Two removable strips close the underside of a busway, and a short fixed cover between them must keep its place and seal both seams against a 1 mm wire. Take the cover's centre as zero and heights from the housing's underside, in mm. The strips' ends lie 10.5 to each side and are 1.2 thick there; their snap legs start 9 further back. A seam can open to 2.7 as the strips shift. The housing has a rebate 116.5 wide and 1.2 deep. Above it the opening narrows from 109 to 103 at two lips, whose tops are 11 up, with 3 of room behind them, under a roof 15.5 up. Two fixed screw heads, 9.1 across, stand at -28 and 12 across the housing and reach down to 5. Beside each, insulated parts that reach down to 2.5 leave a gap 6 wide that runs along the housing, which closes it 9 up. It is pressed in by hand from below, indoors, 20,000 times a year.

Laps and locating fingers rule out a plain extruded section, so this cover is moulded in PA6-GF30 V0. It is 20 long, which leaves 0.5 at each seam.

Two cranked legs, about 1 thick, catch 1.3 behind the lips. Their 60° ramps are sprung in by 0.4 and so draw the plate up into the rebate. The plate is 1.6 thick between the legs, to bow little under that spring, and 1.2 at its edges, to lie flush.

At both ends a lap, 8 long and 1 thick, runs behind the strip. With a seam open by 2.7, 5.3 still overlap. The lap is 107.5 wide, nearly from wall to wall of the opening.

Four fingers stand on the plate, one on each side of both screw heads, with 0.2 of play, so the cover cannot creep along. They are 4 wide, to fit between the insulated parts, and end 8.5 up.

The model, in FreeCAD:

```python
"""Middle cover. Lapped at both ends. Its fingers reach up between the liners, on both sides of the liner screws' heads"""

import FreeCAD as App
import Part
from FreeCAD import Vector
from math import radians, sin, tan

POLES = 4
PITCH = 20
FIRST_POLE_X = -35
POLE_XS = [FIRST_POLE_X + i * PITCH for i in range(POLES)]
WEB_XS = [x + PITCH / 2 for x in POLE_XS[:-1]]
ENDS = (-1, 1)  # near, far
PLAY = 0.2  # a side, between short pieces
ANCHOR_XS = WEB_XS[::2]
SCREW_HEAD_D = 9.1
ANCHOR_NOTCH_D = SCREW_HEAD_D + 2 * PLAY
WEB_Z = 9  # lower edge of the webs between the poles
MOUTH_X = 3  # middle of the opening in the underside
MOUTH_WIDTH = 103  # between the lips that the covers catch behind
CATCH_Z = 11
REBATE_DEPTH = 1.2
DRAFT = 0.6  # degrees
MIDDLE_COVER_LENGTH = 20
COVER_WIDTH = 115
COVER_WALL = 1.2  # in the rebate and under a lap
COVER_PLATE = 1.6  # between the legs, so that their spring bows it little and the seams stay shut
COVER_FLOOR_Z = REBATE_DEPTH - COVER_WALL + COVER_PLATE
COVER_LEG, COVER_ROOT = 0.9, 1  # a leg at its knee and at its root
COVER_CATCH = 1.3  # behind each lip
COVER_RAMP = 60  # degrees to the plate
COVER_PRELOAD = 0.4  # each leg is sprung in so far, and its ramp draws the cover into the rebate
COVER_TOP_Z = 14.5
COVER_CORNER = 0.3
LAP_LENGTH = 8  # a short cover's lap lies behind each seam, which opens 2.7 with all the slack in it
LAP_WIDTH, LAP_WALL, LAP_ROOT = 107.5, 1, 1.5  # from wall to wall of the opening
LAP_Z = REBATE_DEPTH + 0.1  # its underside
FINGER_WIDTH, FINGER_Z = 4, WEB_Z - 0.5  # two beside each liner screw's head keep the middle cover in its place


def rounded_outline(corners, radius):
    """A closed wire through the corners, each rounded to the radius."""
    arcs = []
    for i, corner in enumerate(corners):
        back = (corners[i - 1] - corner).normalize()
        ahead = (corners[(i + 1) % len(corners)] - corner).normalize()
        half_angle = back.getAngle(ahead) / 2
        setback = radius / tan(half_angle)
        middle = corner + (back + ahead).normalize() * (radius / sin(half_angle) - radius)
        arcs.append(Part.Arc(corner + back * setback, middle, corner + ahead * setback))
    edges = []
    for arc, following in zip(arcs, arcs[1:] + arcs[:1]):
        edges.append(arc.toShape())
        edges.append(Part.LineSegment(arc.EndPoint, following.StartPoint).toShape())
    return Part.Wire(edges)


def cover_section():
    """A plate with two long legs, unstrained. Their cranked ends catch behind the lips and let go over a ramp"""
    edge_x, under_z = COVER_WIDTH / 2, REBATE_DEPTH - COVER_WALL
    leg_x, barb_x = MOUTH_WIDTH / 2 - PLAY, MOUTH_WIDTH / 2 + COVER_CATCH
    rise = tan(radians(COVER_RAMP))
    knee_z, barb_z = CATCH_Z - (COVER_PRELOAD + PLAY) * rise, CATCH_Z + (COVER_CATCH - COVER_PRELOAD) * rise
    inside = COVER_LEG * tan(radians((90 - COVER_RAMP) / 2))
    right = [(edge_x, under_z), (edge_x, REBATE_DEPTH), (leg_x, REBATE_DEPTH), (leg_x, knee_z), (barb_x, barb_z),
             (barb_x, barb_z + inside), (barb_x - COVER_LEG / 2, COVER_TOP_Z), (barb_x - COVER_LEG - inside, COVER_TOP_Z),
             (barb_x - COVER_LEG - inside, barb_z), (leg_x - COVER_LEG, knee_z + inside), (leg_x - COVER_ROOT, COVER_FLOOR_Z)]
    left = [(-x, z) for x, z in reversed(right)]
    return Part.Face(rounded_outline([Vector(x, 0, z) for x, z in right + left], COVER_CORNER))


def across(corners, width):
    """A prism through the (y, z) corners, as wide as given and centred in x."""
    points = [Vector(-width / 2, y, z) for y, z in corners]
    return Part.Face(Part.makePolygon(points + points[:1])).extrude(Vector(width, 0, 0))


def short_cover(length, lapped_ends):
    """Moulded to the section of the strips, with draft on its ends, and a lap where a strip meets it"""
    section, half, top_z = cover_section(), length / 2, LAP_Z + LAP_WALL
    lap = [(half - LAP_ROOT - LAP_WALL, REBATE_DEPTH), (half, REBATE_DEPTH), (half, LAP_Z), (half + LAP_LENGTH, LAP_Z),
           (half + LAP_LENGTH, top_z), (half - LAP_ROOT, top_z)]
    cover = section.translated(Vector(0, -length, 0)).extrude(Vector(0, 2 * length, 0))

    low_z, high_z = -1, COVER_TOP_Z + 1
    low_y, high_y = [half - (z - REBATE_DEPTH) * tan(radians(DRAFT)) for z in (low_z, high_z)]
    cover = cover.common(across([(-low_y, low_z), (low_y, low_z), (high_y, high_z), (-high_y, high_z)], COVER_WIDTH + 2))

    laps = [across([(end * y, z) for y, z in lap], LAP_WIDTH) for end in lapped_ends]
    return cover.multiFuse(laps).removeSplitter()


def finger():
    """Drafted on all sides, and standing on the plate"""
    inset = (FINGER_Z - COVER_FLOOR_Z) * tan(radians(DRAFT))
    outlines = []
    for z, offset in ((COVER_FLOOR_Z, 0), (FINGER_Z, inset)):
        x, y = FINGER_WIDTH / 2 - offset, COVER_WALL / 2 - offset
        corners = [Vector(x, y, z), Vector(-x, y, z), Vector(-x, -y, z), Vector(x, -y, z)]
        outlines.append(rounded_outline(corners, COVER_CORNER - offset))
    return Part.makeLoft(outlines, True, True)


plain = short_cover(MIDDLE_COVER_LENGTH, ENDS)
finger_y = (ANCHOR_NOTCH_D + COVER_WALL) / 2
fingers = [finger().translated(Vector(x - MOUTH_X, side * finger_y, 0)) for x in ANCHOR_XS for side in (-1, 1)]
cover = plain.multiFuse(fingers).removeSplitter()

# the roots of the fingers
roots = [edge for face in cover.Faces for wire in face.Wires if not wire.isSame(face.OuterWire) for edge in wire.Edges]
result = cover.makeFillet(COVER_CORNER, roots)
Part.show(result)
```
